One bearing housing on each drive axle has the shaft passing out through its end. Design the cover that closes it and holds the shaft seal.

Datum is the housing's end face, outward positive. The housing is 212 mm across and bored 160. It has four M10 threads, 22 deep, on a 186 circle. The bearing's outer ring, also 160, stands 6 mm inside the face and must be free to move 2 mm either way. A locknut 120 across turns with the shaft and reaches out to +12. From +13 to +37 the shaft is 80 in diameter, and at +37 a rotating gearbox sleeve of 85 begins. The seal is a standard 80 × 100 × 10. The housing is filled with grease. Volume is 120 a year.

The bearing has to float, so the spigot reaches only 4 into the housing and leaves 2 to the outer ring. It is turned to 159.9 to centre the seal on the shaft.

I turn the cover from C45 bar, with spigot and seal seat in one chucking so that they run true to each other. A 130 bore, 15 deep from the face, clears the locknut by 5 all round and 3 at its end. Beyond it the 100 seat takes the seal from inside, against a 4 mm lip with an 84 opening.

The flange is 210 × 12, with four 11 mm holes. An M10 × 30 screw then has 18 of thread. A 156 boss carries the seal out to +30, which stays 7 short of the gearbox sleeve.

The model, in CadQuery:

```python
"""Open cover."""

import cadquery as cq

LEAD_IN = 1
DRIVE_BEARING = (90, 160, 40)
COVER_SEAL = (80, 100, 10)
HOUSING_W = 66
HOUSING_SHOULDER = 18
LIP_GAP = 2
COVER_D, COVER_T, COVER_PCD, COVER_BOSS, COVER_ROOM = 210, 12, 186, 156, 130
COVER_DEPTH = 15
OPEN_COVER_H = 30
SPIGOT_PLAY = 0.1
FLOAT = 2
COVER_SPIGOT = HOUSING_W - HOUSING_SHOULDER - DRIVE_BEARING[2]
CLEAR = {3: 3.2, 4: 4.5, 5: 5.5, 6: 6.6, 8: 9, 10: 11, 12: 13.5, 14: 16, 16: 17.5, 20: 22, 24: 26}  # ISO 273, but for M14


def rod(d, start, end):
    """A cylinder along z."""
    return cq.Workplane("XY", origin=(0, 0, start)).circle(d / 2).extrude(end - start)


def cover_blank(spigot, height):
    bolt_holes = (
        cq.Workplane("XY")
        .polarArray(COVER_PCD / 2, 45, 360, 4)
        .circle(CLEAR[10] / 2)
        .extrude(COVER_T)
    )
    return (
        rod(COVER_D, 0, COVER_T).faces(">Z").edges().chamfer(LEAD_IN)
        .union(rod(DRIVE_BEARING[1] - SPIGOT_PLAY, -spigot, 0).faces("<Z").edges().chamfer(LEAD_IN))
        .union(rod(COVER_BOSS, COVER_T, height).faces(">Z").edges().chamfer(LEAD_IN))
        .cut(rod(COVER_ROOM, -spigot, COVER_DEPTH))
        .cut(bolt_holes)
    )


# The spigot stops 2 short of the bearing's outer ring, so that the bearing can float
cover = (
    cover_blank(COVER_SPIGOT - 2 * FLOAT, OPEN_COVER_H)
    .cut(rod(COVER_SEAL[1], COVER_DEPTH, COVER_DEPTH + LEAD_IN + COVER_SEAL[2]))
    .cut(rod(COVER_SEAL[0] + 2 * LIP_GAP, COVER_DEPTH, OPEN_COVER_H))
)

# Lead-in for the seal
seal_r = COVER_SEAL[1] / 2 + 1
cover = cover.edges(
    cq.selectors.BoxSelector(
        (-seal_r, -seal_r, COVER_DEPTH - 0.1),
        (seal_r, seal_r, COVER_DEPTH + 0.1),
        boundingbox=True,
    )
).chamfer(LEAD_IN)

result = cover
```
